Where the air hose meets a finger's bellows on a therapy glove, one part has to join them and hold the bellows' root to the cloth on the back of the hand, which is 1.5 or 2 mm thick. Take x toward the fingertip and z up from the cloth. The bellows is soft TPU; its smooth neck, 10 mm across, lies on an axis 11 mm up, from x = −2.25 to 2.95 mm, and its 17 mm folds begin at x = 3.5. A hose of 6 mm outside and 3 mm bore arrives from behind on the same axis. Pressure reaches 150 kPa at worst and pushes the root backward with 18.5 N; vacuum goes to 80 kPa. Two ends of a 1 mm cord, 6 mm to each side under the cloth, pull forward as hard and must be anchored here too. Make 150,000 a year.

The push at 11 mm and the cord's pull at the cloth make a couple of 18.5 × 11 = 204 N mm, which rocks the part back on its heel. So the sole runs back under the hose to x = −19 mm. Two bar tacks, one on each side, go through four holes in it and catch the cord's ends as well. The front stitch of each then lifts with about 9 N. A shorter heel would load the stitches more.

The part is injection moulded in ABS, which bonds well to TPU. The neck is glued into a seat 5.5 mm deep that leaves it less than 0.1 mm a side. Under the seat the body is cored out, so the wall below the neck is only 1.3 mm thick.

The barb is 8 mm long with a 4.3 mm crest, to grip the 3 mm hose. A rib along the sole, 5.5 mm high at the body and falling toward the heel, stiffens the sole and stays 2 mm clear of the hose, which swells on the barb.

The part in FreeCAD (millimetres):

```python
"""Root socket."""

import math
import FreeCAD as App
import Part
from FreeCAD import Vector

AXIS_HEIGHT = 11  # bellows axis over the fabric
CLIP_D, CLIP_WIDTH = 17, 6.5
NECK = 5.5  # the smooth open end of the tube, in its socket
BUTTONHOLE_D = 1.3
ROOT_FOOT, END_WALL = 16, 1.6
ROOT_SOLE, SOLE_CENTRE, SOLE_RIB = (18, 2), -10, (1.6, 5.5)  # the root socket's sole runs back under the hose, and is round about that centre
SOLE_HOLE_CIRCLE, SOLE_HOLES = 12, (90, 135, 225, 270)  # a bar tack on each side, 5 mm clear of the socket
NECK_SEAT, SEAT_WALL = 10.1, 1.3  # the neck is bonded into it over 170 mm2, and the pressure holds it against the bond
DRAFT = 1
LONG_BARB, SHORT_BARB = 8, 5.5  # for hose of 3 mm bore; this part has the long one
BARB_CRESTS = {LONG_BARB: 4.3, SHORT_BARB: 3.9}
BARB_STEP, BARB_CONE, BARB_TIP = 0.2, 2.6, 3
CORED_BORE = 1.85


def barb(length):
    """A solid hose barb along z, from its root."""
    crest, shoulder = BARB_CRESTS[length] / 2, length - BARB_CONE
    points = [(0, 0), (crest - BARB_STEP + 0.06, 0), (crest - BARB_STEP, shoulder - 0.4), (crest, shoulder), (BARB_TIP / 2 + 0.25, length - 0.3), (BARB_TIP / 2, length), (0, length), (0, 0)]
    profile = Part.Face(Part.makePolygon([Vector(x, 0, z) for x, z in points]))
    return profile.revolve(Vector(0, 0, 0), Vector(0, 0, 1), 360)


def post(start, end, diameter, draft=0.6):
    """A round post or hole that narrows from start to end."""
    axis = end - start
    narrow = diameter / 2 - axis.Length * math.tan(math.radians(draft))
    return Part.makeCone(diameter / 2, narrow, axis.Length, start, axis)


def arch(foot, height, radius, inset=0):
    """A round crown at that height on a flat foot, drawn in by the inset all round."""
    reach = math.hypot(foot / 2, height)
    slope = math.atan2(-height, foot / 2) + math.acos(radius / reach)
    radius -= inset
    half_foot = (radius + (height - inset) * math.sin(slope)) / math.cos(slope)
    x, y = radius * math.cos(slope), height + radius * math.sin(slope)
    sides = Part.makePolygon([Vector(-x, y, 0), Vector(-half_foot, inset, 0), Vector(half_foot, inset, 0), Vector(x, y, 0)])
    crown = Part.Arc(Vector(x, y, 0), Vector(0, height + radius, 0), Vector(-x, y, 0))
    return Part.Wire(sides.Edges + [crown.toShape()])


def drafted(near, far, depth):
    """A solid from the near profile on the socket's open face to the far one, that deep behind it."""
    far.translate(Vector(0, 0, -depth))
    solid = Part.makeLoft([near, far], True, True)
    # x and y of the profiles become y and z
    place = App.Placement(Vector(CLIP_WIDTH / 2, 0, 0), App.Rotation(Vector(1, 1, 1), 120))
    return solid.transformed(place.toMatrix())


NECK_FLOOR = CLIP_WIDTH / 2 - NECK
NIPPLE_ROOT = -CLIP_WIDTH / 2 - END_WALL


def hollow_profile(inset=0):
    """The outline of the coring, with its corners rounded by 0.4."""
    rounding = 0.4
    seat = NECK_SEAT / 2 + SEAT_WALL
    side = ROOT_FOOT / 2 - END_WALL - rounding
    low = END_WALL + rounding
    high = END_WALL + AXIS_HEIGHT - NECK_SEAT / 2 - rounding
    inner = math.sqrt((seat + rounding) ** 2 - (AXIS_HEIGHT - high) ** 2)
    turn = math.degrees(math.atan2(AXIS_HEIGHT - high, -inner))
    corners = [
        (side, low, -90, 0),
        (side, high, 0, 90),
        (inner, high, 90, turn),
        (-inner, high, 180 - turn, 90),
        (-side, high, 90, 180),
        (-side, low, 180, 270),
    ]
    radius = rounding - inset
    arcs = []
    for x, y, start, end in corners:
        angles = [math.radians(a) for a in (start, (start + end) / 2, end)]
        arcs.append([Vector(x + radius * math.cos(a), y + radius * math.sin(a), 0) for a in angles])
    edges = []
    for i, arc in enumerate(arcs):
        following = arcs[(i + 1) % len(arcs)]
        edges.append(Part.Arc(*arc).toShape())
        if i == 2:  # round the seat
            edges.append(Part.Arc(arc[2], Vector(0, AXIS_HEIGHT - seat - inset, 0), following[0]).toShape())
        else:
            edges.append(Part.LineSegment(arc[2], following[0]).toShape())
    return Part.Wire(edges)


def socket_hollow():
    """The coring under the root socket's seat."""
    inset = CLIP_WIDTH * math.tan(math.radians(DRAFT))
    return drafted(hollow_profile(), hollow_profile(inset), CLIP_WIDTH)


def sole_holes():
    holes = []
    for turn in map(math.radians, SOLE_HOLES):
        x = SOLE_CENTRE + SOLE_HOLE_CIRCLE / 2 * math.cos(turn)
        y = SOLE_HOLE_CIRCLE / 2 * math.sin(turn)
        holes.append(post(Vector(x, y, 0), Vector(x, y, ROOT_SOLE[1]), BUTTONHOLE_D + 0.2, DRAFT))
    return holes


def root_sole():
    """It rocks on its heel under the bellows' 204 N mm at worst, and lifts the front stitch of each bar tack with 9 N."""
    (width, thickness), face = ROOT_SOLE, CLIP_WIDTH / 2
    heel = SOLE_CENTRE - width / 2
    back = heel - 1
    inset = (face - back) * math.tan(math.radians(0.55))
    points = [(face, 0), (face, thickness), (back, thickness - inset), (back, inset), (face, 0)]
    slab = Part.Face(Part.makePolygon([Vector(x, -width, z) for x, z in points])).extrude(Vector(0, 2 * width, 0))
    outline = Part.Face(arch(width + 0.5, face - SOLE_CENTRE, width / 2)).extrude(Vector(0, 0, thickness + 2))
    place = App.Placement(Vector(face, 0, -1), App.Rotation(Vector(0, 0, 1), 90))
    sole = slab.common(outline.transformed(place.toMatrix()))
    sections = []
    for x, rib_width, top in ((NIPPLE_ROOT + 0.5, *SOLE_RIB), (heel + 1, SOLE_RIB[0] - 0.4, thickness - 0.5)):
        y, bottom = rib_width / 2, thickness / 2
        sections.append(Part.makePolygon([Vector(x, -y, bottom), Vector(x, y, bottom), Vector(x, y, top), Vector(x, -y, top), Vector(x, -y, bottom)]))
    rib = Part.makeLoft(sections, True)
    return sole.fuse(rib).removeSplitter().cut(sole_holes())


face = CLIP_WIDTH / 2
depth = face - NIPPLE_ROOT
inset = depth * math.tan(math.radians(DRAFT))
socket = drafted(arch(ROOT_FOOT, AXIS_HEIGHT, CLIP_D / 2), arch(ROOT_FOOT, AXIS_HEIGHT, CLIP_D / 2, inset), depth)
rim = [e for e in socket.Edges if e.CenterOfMass.x < NIPPLE_ROOT + 0.01 and e.CenterOfMass.z > 1]
socket = socket.makeFillet(0.6, rim)
socket = socket.fuse(root_sole()).removeSplitter()
socket = socket.cut(socket_hollow())
socket = socket.cut(post(Vector(face, 0, AXIS_HEIGHT), Vector(NECK_FLOOR, 0, AXIS_HEIGHT), NECK_SEAT + 0.05, 0.5))
nipple = App.Placement(Vector(NIPPLE_ROOT, 0, AXIS_HEIGHT), App.Rotation(Vector(0, 1, 0), -90))
socket = socket.fuse(barb(LONG_BARB).transformed(nipple.toMatrix()))
socket = socket.cut(post(Vector(NIPPLE_ROOT - LONG_BARB, 0, AXIS_HEIGHT), Vector(NECK_FLOOR, 0, AXIS_HEIGHT), CORED_BORE))

result = socket.removeSplitter()
Part.show(result)
```
